- Top, front and rear of a tabletop robot's pedestal, 110 mm high; it carries 1.4 kg and 0.5 N m of overturning.
- Datum: turning axis, top face; x sideways, y rearward.
- Bearing housing below: 42 mm spigot, M3 threads on a 50 mm circle. A turntable passes 1 mm above.
- Two grommets for 25 mm holes at x = ±55, y = -42; M4 cable clips at x = ±66.5, y = -8.
- Rails below, M3 at x = ±55, y = -94.5 and 82.5.
- The tray underneath has its front feet, 12 mm wide and 3 mm high, at y = -106, and M3 nuts at x = ±55 in its front and rear flanges, 13 mm up them from its underside. That is level with the cover's lower edges.
- Rear, 30 mm down: switch (23 mm hole) in the middle; seen from behind, power plug (19 x 12 mm, screws 25 mm apart) 40 mm right and host socket (12.2 mm) 40 mm left.
- Sides open for service. At most 0.5 kg. One a year.

One sheet with two folds gives top, front and rear, and leaves the sides open. In 2 mm aluminium 5052 it weighs about 0.36 kg; steel would be about 1 kg. This grade folds well at a 3 mm inside radius.

The turntable's 1 mm gap rules out screw heads above the housing, so those four holes are countersunk. The countersinks go 1.65 mm deep, which the 2 mm sheet just holds.

The top is 172 x 197 mm and ends 104.5 mm ahead of the axis, too short for feet at 106 mm. So the front wall leans out by 10° and stands 19 mm further forward at its foot, which covers them without a bigger top.

All openings are laser-cut in the flat, so they cost no extra set-up; only the four countersinks need one, at a drill. The spigot's hole is 42.4 mm to leave room for the powder coat.

CAD program (CadQuery, mm):

```python
"""Pedestal cover. x = y = 0 on the turning axis; z = 0 on the table, under the 3 mm feet, so the top face is at z = 110."""

import math
import cadquery as cq

CLEAR = {2: 2.2, 2.5: 2.7, 3: 3.2, 4: 4.5}  # clearance holes
SINK = {2.5: 5.6, 3: 6.7}  # for ISO 10642 heads
HOUSING_SPIGOT = 42
HOUSING_CIRCLE = 50
BOX_W, BOX_D, BOX_Y = 172, 197, -6  # of its top
FRONT_LEAN = 10  # the front wall stands out toward its foot
BOX_H, FOOT_H = 110, 3
PANEL = 2
BEND_R = 3
RAIL = 10
PANEL_HOLE = 3.4
RAIL_Y = BOX_D / 2 - PANEL - BEND_R - RAIL / 2
RAIL_SCREW_X = 55
TRAY_SCREW_X = 55
TRAY_SCREW_UP = 13
COAT_PLAY = 0.4
GROMMET_X = 55
GROMMET_Y = -42
GROMMET_HOLE = 25
GROMMETS = [(side * GROMMET_X, GROMMET_Y) for side in (-1, 1)]
CLIP_D, CLIP_Y, CLIP_REACH = 7, -8, 8  # a clip under the cover behind each grommet squeezes 24 or 25 wires, 7.4 across when loose; from its bore to its screw
STOP_AT, POWER_AT, HOST_AT = (0, 80), (40, 80), (-40, 80)  # in the rear wall, seen from behind
POWER_WINDOW = (19, 12)
POWER_SCREWS = 25


def turned(x, y, angle):
    a = math.radians(angle)
    return x * math.cos(a) - y * math.sin(a), x * math.sin(a) + y * math.cos(a)


def ring(circle, count=4, start=0, about=(0, 0)):
    """Evenly spaced points on a pitch circle."""
    return [(about[0] + x, about[1] + y) for x, y in (turned(circle / 2, 0, start + 360 * k / count) for k in range(count))]


HOUSING_SCREWS = ring(HOUSING_CIRCLE, start=45)
COVER_SCREWS = [(x, BOX_Y + y) for y in (-RAIL_Y, RAIL_Y) for x in (-RAIL_SCREW_X, RAIL_SCREW_X)]
CLIP_SCREWS = [(side * (GROMMET_X + CLIP_D / 2 + CLIP_REACH), CLIP_Y) for side in (-1, 1)]
COVER_HOLES = [(HOUSING_SPIGOT + COAT_PLAY, [(0, 0)]), (GROMMET_HOLE, GROMMETS), (PANEL_HOLE, COVER_SCREWS), (CLEAR[4], CLIP_SCREWS)]
BOX_REAR = BOX_Y + BOX_D / 2
REAR_WALL = cq.Plane(origin=(0, BOX_REAR, 0), xDir=(-1, 0, 0), normal=(0, 1, 0))
POWER_HOLES = [(POWER_AT[0] + side * POWER_SCREWS / 2, POWER_AT[1]) for side in (-1, 1)]
TRAY_SCREWS = [(-TRAY_SCREW_X, TRAY_SCREW_UP), (TRAY_SCREW_X, TRAY_SCREW_UP)]


def front_wall(z, inward=0):
    """The y of the leaning front wall at that height, or of a plane that far inside it."""
    lean = math.radians(FRONT_LEAN)
    return BOX_Y - BOX_D / 2 - (BOX_H - z) * math.tan(lean) + inward / math.cos(lean)


FLANGES = [
    cq.Plane(origin=(0, front_wall(FOOT_H, PANEL), FOOT_H), xDir=(1, 0, 0), normal=(0, *turned(-1, 0, -FRONT_LEAN))),
    cq.Plane(origin=(0, BOX_REAR - PANEL, FOOT_H), xDir=(-1, 0, 0), normal=(0, 1, 0)),
]

rear, low, r, under = BOX_REAR, FOOT_H, BEND_R + PANEL, BOX_H - PANEL
heel = low - PANEL * math.sin(math.radians(FRONT_LEAN))
cover = (
    cq.Workplane("YZ")
    .polyline([
        (front_wall(low), low), (front_wall(heel, PANEL), heel), (front_wall(under, PANEL), under), (rear - PANEL, under),
        (rear - PANEL, low), (rear, low), (rear, BOX_H), (front_wall(BOX_H), BOX_H),
    ])
    .close()
    .extrude(BOX_W / 2, both=True)
    .edges("|X").edges(">>Z[-2]").fillet(BEND_R)
    .edges("|X").edges(">Z").fillet(r)
)

top = cq.Workplane("XY", origin=(0, 0, BOX_H))
for d, points in COVER_HOLES:
    cover = cover.copyWorkplane(top).pushPoints(points).circle(d / 2).cutBlind(-PANEL)
cover = cover.copyWorkplane(top).pushPoints(HOUSING_SCREWS).cskHole(PANEL_HOLE, SINK[3], 90)  # under the turntable

# seen from behind: 23 mm round rocker switch, GX12 socket, XT60E-M plug
for d, points in ((23, [STOP_AT]), (12.2, [HOST_AT]), (PANEL_HOLE, POWER_HOLES)):
    cover = cover.copyWorkplane(cq.Workplane(REAR_WALL)).pushPoints(points).circle(d / 2).cutBlind(-PANEL)
power_window = cq.Sketch().rect(*POWER_WINDOW).vertices().fillet(1)
cover = cover.copyWorkplane(cq.Workplane(REAR_WALL)).center(*POWER_AT).placeSketch(power_window).cutBlind(-PANEL)

for flange in FLANGES:
    cover = cover.copyWorkplane(cq.Workplane(flange)).pushPoints(TRAY_SCREWS).circle(PANEL_HOLE / 2).cutBlind(PANEL)

result = cover
```
